The navigation scanner of an indoor robot looks out through a slot just above the base's aluminium top plate. It has to hang from that plate. Datum: the plate's underside, on the scanner's axis.

- Scanner: 70 mm across, 55 mm high, 190 g, with four M3 threads in its foot at ±20, ±20.
- Its foot must lie 22 mm below the datum, parallel to the plate. It rises through a 72 mm hole.
- Its plug leaves toward the rear, 9 mm above the foot.
- The plate has M4 threads at ±20 mm lengthwise and ±56 mm across.
- A computer lies below; stay within 33 mm of the plate, screw heads included.
- The scan must not tilt when the robot crosses sills.
- 300 a year.

The scanner sits partly below the plate and partly above it, so its support is a shallow cradle. A hat section of 2 mm DC01 does this with four bends: a floor for the scanner, two walls, and two feet against the plate.

The inside depth is the given 22 mm. The walls stand 80 mm apart, 5 mm clear of the scanner on each side. Both ends are open, so the plug leaves to the rear without a cut-out. With the sheet, the bracket reaches 24 mm down, and M3 button heads add under 2 mm.

It is 60 mm long and 130 mm over the feet. Four 4.5 mm holes take the plate's screws and four 3.4 mm holes the scanner's. Two walls, each 60 mm long, hold 190 g stiffly against tilting.

CAD program (CadQuery, mm):

```python
"""Laser bracket. Drawn feet down; it hangs the other way up."""

import cadquery as cq

CLEAR = {3: 3.4, 4: 4.5, 5: 5.5, 6: 6.6, 8: 9, 12: 13}  # ISO 273 clearance holes
BRACKET_T = 2  # all small steel brackets
SHELL_T = 3
RIM_Z = 206
TOP_T = 4
LASER_Z = 177
LASER_SCREW = 20
LASER_BRACKET_W, LASER_BRACKET_IN, LASER_BRACKET_SCREW = 60, 40, (20, 56)
TOP_Z = RIM_Z - SHELL_T
UNDER_TOP_Z = TOP_Z - TOP_T


def pair(y, z):
    """The two edges along X at y and -y."""
    return cq.selectors.NearestToPointSelector((0, -y, z)) + cq.selectors.NearestToPointSelector((0, y, z))


def hat(inner, rise, reach, thickness, width):
    """A bent hat that stands on z = 0: half the inner width, the inner height and half the width over its feet."""
    outer = inner + thickness
    top = rise + thickness
    half = [(inner, rise), (inner, 0), (reach, 0), (reach, thickness), (outer, thickness), (outer, top)]
    return (
        cq.Workplane("YZ")
        .polyline(half + [(-y, z) for y, z in half[::-1]])
        .close()
        .extrude(width / 2, both=True)
        .edges(pair(inner, rise) + pair(outer, thickness))
        .fillet(thickness)
        .edges(pair(inner, 0) + pair(outer, top))
        .fillet(2 * thickness)
    )


bracket = hat(LASER_BRACKET_IN, UNDER_TOP_Z - LASER_Z, LASER_BRACKET_SCREW[1] + 9, BRACKET_T, LASER_BRACKET_W)

result = (
    bracket.faces(">Z")
    .workplane(origin=(0, 0, 0))
    .rarray(2 * LASER_BRACKET_SCREW[0], 2 * LASER_BRACKET_SCREW[1], 2, 2)
    .hole(CLEAR[4])
    .faces(">Z")
    .workplane(origin=(0, 0, 0))
    .rarray(2 * LASER_SCREW, 2 * LASER_SCREW, 2, 2)
    .hole(CLEAR[3])
)
```
